The front cover of a sidewalk delivery robot shields its cameras from rain at −10 to 40 °C; 150 are needed a year, with only a few thousand dollars for tools. Heights are from the floor, widths from the centre line and depths forward from the locker's end wall: the rim closes on foam, 2 mm thick when squeezed, round an outline 700 mm wide from 477 to 1,402 mm high, whose sides lean in by 31 degrees above 1,340, and a sensor post with its face at depth 156.5 mm holds the cover by 4.5 mm holes for M4 studs at (±100, 740 and 1,060). Through it look 24 mm lens barrels at (±59, 941 and 1,036), a 60 × 26 mm camera at height 1,082 and 22 mm probes at (±178, 580); light strips 19 mm wide stand at ±308 from 607 to 1,165, a 63 mm lidar neck rises at depth 83.5 mm, and a face frame 409 mm wide and 10 mm thick is set into the front from 486 to 1,176.

A moulding tool for a piece almost a metre tall would swallow the budget, so I vacuum form it from ASA, which stands sunlight. The sheet must be 5 mm thick: over the tool it stretches to about 1.7 times its area, which leaves the drawn wall of 3 mm on average. The form pulls forward off its tool, hence 3 degrees of draft on the walls and generous radii.

The face sits in a recess 10 mm deep with 45 degree sides. It runs out at the foot, so there is no ledge to hold water. Four wells, 4 mm deeper and 21 mm across at the floor, take the flat heads of bonded studs below the face panel, and their backs rest on the sensor post. The rest of the recess floor stays 4 mm clear of the post, so only these four spots set the depth.

Openings are cut after forming: 5 mm for the studs, 26 mm for the lenses, 24 mm for the probes, 62 × 28 mm for the upper camera, and two slots of 20 × 558 mm. The neck's hole is 68 mm, which leaves room for a rubber grommet.

The openings leave 1 mm round each lens barrel and the upper camera, where rain would run in. So each of them wears a ring of soft closed-cell EPDM foam, 6 mm wide and 6 mm thick, which the cover squeezes into the 4 mm gap before the post. The rings' holes are cut 2 mm undersize to grip, as a loose ring would let water run on along the barrel, and they go on before the cover. The floor falls back to the foam at the rim, where stray water would have no way out, so it has two 6 mm drain holes at ±100, 10 mm ahead of the rim.

The model, in build123d:

```python
"""Fascia, the front cover.

x = 0 is the centre line and z the height above the floor. Forward is -y, and depths count from the end wall's front at y = -486.52.
"""

import math
from functools import cache
from build123d import *

SHELL, DRAFT, OVERRUN = 3, 3, 12  # formed wall, its draft, and how far the tool runs past the trim line
BODY_X, BODY_TOP, BEVEL_Z, BEVEL_ANGLE = 350, 1400, 1340, 31
LOCKER_FRONT = -485
LOCKER_REAR = 415
FASCIA_Y, FASCIA_Z, CHEEK_X, CHEEK_Y = -660, 479, 240, -590
FACE_W = 410
FACE_Z1 = 1176
FACE_R = 100
FACE_DEPTH = 10
FACE_Y = FASCIA_Y + FACE_DEPTH
EYE_X, EYE_ZS, SIGNAL_EYE_Z, SIGNAL_WINDOW = 59, (1036, 941), 1082, (62, 28, 6)
FACE_PROBE = (178, 580)
STRIP_X, STRIP_W, STRIP_Z0, STRIP_Z1 = 308, 20, 607, 1165
SCOOP_X, SCOOP_Z = 274, 584
MAST_SCREWS, STUD_HEAD = [(s * 100, z) for z in (740, 1060) for s in (1, -1)], 20
LIDAR_Y = -570
PLINTH_NECK = 63
SKIN = 1.52
GASKET_GAP = 2
FASCIA_RIM = LOCKER_FRONT - SKIN - GASKET_GAP
TAN_DRAFT = math.tan(math.radians(DRAFT))
UP = (Align.CENTER, Align.CENTER, Align.MIN)


def outline(corners, inset=0.0):
    """A face through the corners (u, v) or (u, v, radius), drawn `inset` inside them; a negative radius is a chamfer."""
    points, n = [Vector(c[0], c[1]) for c in corners], len(corners)
    hand = math.copysign(1, sum(a.cross(b).Z for a, b in zip(points, points[1:] + points[:1])))
    runs = []
    for i, corner in enumerate(corners):
        before, after = (points[i] - points[i - 1]).normalized(), (points[(i + 1) % n] - points[i]).normalized()
        turn = math.atan2(before.cross(after).Z, before.dot(after))
        left = Vector(-before.Y - after.Y, before.X + after.X).normalized()
        tip = points[i] + left * (hand * inset / math.cos(turn / 2))
        if len(corner) > 2 and corner[2] < 0:
            runs.append([tip + before * corner[2], tip - after * corner[2]])
            continue
        radius = corner[2] - inset * hand * math.copysign(1, turn) if len(corner) > 2 else 0
        reach, sag = radius * abs(math.tan(turn / 2)), radius * (1 / math.cos(turn / 2) - 1)
        runs.append([tip - before * reach, tip + left * math.copysign(sag, turn), tip + after * reach] if radius > 0 else [tip])
    edges = []
    for run, following in zip(runs, runs[1:] + runs[:1]):
        if len(run) == 3:
            edges.append(Edge.make_three_point_arc(*run))
        elif len(run) == 2:
            edges.append(Edge.make_line(*run))
        if (run[-1] - following[0]).length > 1e-6:
            edges.append(Edge.make_line(run[-1], following[0]))
    face = Face(Wire(edges))
    return face if face.normal_at().Z > 0 else -face


def both_sides(half):
    """The corners of an outline that is symmetric about u = 0, from those of one half."""
    return [*half, *[(-c[0], *c[1:]) for c in reversed(half)]]


def facing(origin, normal, x_dir=None):
    """A place whose z axis points along the normal."""
    normal = Vector(normal).normalized()
    x_dir = x_dir or (Vector(0, 1, 0) if abs(normal.X) > 0.999 else Vector(1, 0, 0) - normal * normal.X)
    return Location(Plane(origin, x_dir=x_dir, z_dir=normal))


def front_plane(y):
    """A sketch plane at this y, with u = x and v = z; its normal points forward."""
    return Plane.XZ.offset(-y)


def edges_of(face, but):
    """The edges of a face, less those that lie on the plane `but`."""
    return [e for e in face.edges() if abs(but.to_local_coords(e.center()).Z) > 0.5]


CORNER_X = BODY_X + (CHEEK_Y - LOCKER_FRONT) * TAN_DRAFT
CHEEK_WAY = Vector(CORNER_X - CHEEK_X, CHEEK_Y - FASCIA_Y).normalized()
CHEEK_NORMAL = Vector(CHEEK_WAY.Y, -CHEEK_WAY.X)
FASCIA_FOOT = (FASCIA_Z - 3, 18)


def on_cheek(side, x, z):
    """A place on the fascia's cheek; z points out and y up."""
    y = FASCIA_Y + (x - CHEEK_X) * CHEEK_WAY.Y / CHEEK_WAY.X
    return facing((side * x, y, z), (side * CHEEK_NORMAL.X, CHEEK_NORMAL.Y, 0))


def sharp_edges(shape, where):
    """The edges whose middle passes `where` and at which two faces meet at an angle."""
    found = []
    for edge in (e for e in shape.edges() if where(e @ 0.5)):
        faces = [f for f in shape.faces() if any(edge.is_same(e) for e in f.edges())]
        if len(faces) == 2 and faces[0].normal_at(edge @ 0.5).get_angle(faces[1].normal_at(edge @ 0.5)) > 4:
            found.append(edge)
    return found


def end_cap(plan, rim_y, way, bottom, foot_radius, wall, recess=None, spread=0):
    """The cover's basic form: upright walls on this plan, a bevelled top, drafted along y from its rim, where it is opened by `spread` at top and foot."""
    lean = math.radians(BEVEL_ANGLE)
    crease = BEVEL_Z - wall * math.tan(lean / 2)
    back, far = rim_y - way * OVERRUN, rim_y + way * 300
    with BuildPart() as cap:
        with BuildSketch(Plane.XY.offset(bottom - 10)):
            add(outline(plan, wall))
        extrude(amount=crease - bottom + 10)
        loft([Pos(0, 0, crease) * outline(plan, wall), Pos(0, 0, BODY_TOP + 3) * outline(plan, wall + (BODY_TOP + 3 - crease) * math.tan(lean))], ruled=True)
        fillet(sharp_edges(cap.part, lambda p: abs(p.Z - crease) < 0.1 and (p.Y - back) * way > 0), 16 - wall)
        if recess:
            add(recess, mode=Mode.SUBTRACT)
            fillet(sharp_edges(cap.part, lambda p: abs(p.Y - FASCIA_Y - wall) < 0.1 and p.Z > bottom), 20 - wall)
            fillet(sharp_edges(cap.part, lambda p: abs(p.Y - FACE_Y - wall) < 0.1 and p.Z > bottom), 2 + wall)
        with BuildSketch(Plane.YZ):
            add(outline([(back - way * wall, bottom - spread), (far, bottom + 312 * TAN_DRAFT), (far, BODY_TOP + 3 - 312 * TAN_DRAFT), (back - way * wall, BODY_TOP + 3 + spread)], wall))
        extrude(amount=BODY_X + 50, both=True, mode=Mode.INTERSECT)
        lids = cap.faces().filter_by(lambda f: abs(f.normal_at().Z) > 0.99).sort_by(Axis.Z)
        top, foot = edges_of(lids[-1], front_plane(back)), edges_of(lids[0], front_plane(back))
        fillet(top, 7 - wall)
        fillet([e for e in cap.edges() if any(e.is_same(f) for f in foot)], foot_radius - wall)
    return cap.part


@cache
def fascia_body(wall):
    flare = wall * math.tan(math.radians(22.5))
    plan = both_sides([(BODY_X + 100 * TAN_DRAFT, LOCKER_FRONT + 100), (CORNER_X, CHEEK_Y, 48), (CHEEK_X, FASCIA_Y, 70)])
    with BuildPart() as recess:  # for the face; it runs out at the foot
        with BuildSketch(front_plane(FACE_Y + wall)):
            add(outline(both_sides([(FACE_W / 2, FASCIA_Z - 40), (FACE_W / 2, FACE_Z1, FACE_R)]), -1 - flare))
        extrude(amount=FACE_DEPTH + 2, taper=-45)
    with BuildPart() as body:
        add(end_cap(plan, LOCKER_FRONT - 2, -1, *FASCIA_FOOT, wall, recess.part))
        with Locations(*[facing((x, FACE_Y + 4 + wall, z), (0, -1, 0)) for x, z in MAST_SCREWS]):  # wells for the studs' heads
            Cone(STUD_HEAD / 2 + 0.5 + flare, STUD_HEAD / 2 + 6.5 + flare, 6, align=UP, mode=Mode.SUBTRACT)
        fillet(sharp_edges(body.part, lambda p: abs(p.Y - FACE_Y - wall) < 0.1), 9 - wall)
        with Locations(*[on_cheek(side, SCOOP_X + 8, SCOOP_Z) * Pos(0, 0, 84) * Rot(0, 90, 0) for side in (1, -1)]):  # the scoops under the light slots
            Sphere(90 + wall, mode=Mode.SUBTRACT)
        fillet(sharp_edges(body.part, lambda p: abs(p.Z - SCOOP_Z) < 40 and abs(abs(p.X) - SCOOP_X) < 45), 20 - wall)
    return body.part


def formed(body, rim):
    """The shell that is left of this form on the far side of the trim plane."""
    with BuildPart() as shell:
        add(body(0))
        add(body(SHELL), mode=Mode.SUBTRACT)
        split(bisect_by=rim)
    return shell.part


def on_top(x, y):
    """A place on the fascia's drafted top, where y is negative."""
    way, back = (1, LOCKER_REAR + 2 - OVERRUN) if y > 0 else (-1, LOCKER_FRONT - 2 + OVERRUN)
    return facing((x, y, BODY_TOP + 3 - abs(y - back) * TAN_DRAFT), (0, way * TAN_DRAFT, 1))


def on_floor(x, y):
    """A place on the fascia's drafted floor; z points down and out."""
    back = LOCKER_FRONT - 2 + OVERRUN
    return facing((x, y, FASCIA_FOOT[0] + (back - y) * TAN_DRAFT), (0, -TAN_DRAFT, -1))


def bore(places, diameter, depth=SHELL):
    """Cutters for holes through a wall whose outer face the places lie on."""
    return [place * Solid.make_cylinder(diameter / 2, depth + 2, Plane.XY.offset(-depth - 1)) for place in places]


EYES = [(s * EYE_X, z) for z in EYE_ZS for s in (1, -1)]
FACE_PROBES = [(s * FACE_PROBE[0], FACE_PROBE[1]) for s in (1, -1)]
NECK_HOLE = PLINTH_NECK + 5
DRAINS, DRAIN_D = [(s * 100, FASCIA_RIM - 10) for s in (1, -1)], 6  # the floor falls back to the rim


@cache
def make_fascia():
    with BuildPart() as fascia:
        add(formed(fascia_body, front_plane(FASCIA_RIM)))
        with BuildSketch(front_plane(FASCIA_Y)):
            with Locations(*EYES):
                Circle(13)  # a foam ring on each barrel seals it from behind, as on the upper camera
            with Locations(*FACE_PROBES):
                Circle(12)
            with Locations(*MAST_SCREWS):
                Circle(2.5)
            with Locations((0, SIGNAL_EYE_Z)):
                RectangleRounded(*SIGNAL_WINDOW)
            with Locations(*[(s * STRIP_X, (STRIP_Z0 + STRIP_Z1) / 2) for s in (1, -1)]):
                RectangleRounded(STRIP_W, STRIP_Z1 - STRIP_Z0, 5)
        extrude(amount=-70, mode=Mode.SUBTRACT)
        add(bore([on_top(0, LIDAR_Y)], NECK_HOLE), mode=Mode.SUBTRACT)
        add(bore([on_floor(x, y) for x, y in DRAINS], DRAIN_D), mode=Mode.SUBTRACT)
    return fascia.part


result = make_fascia()
```
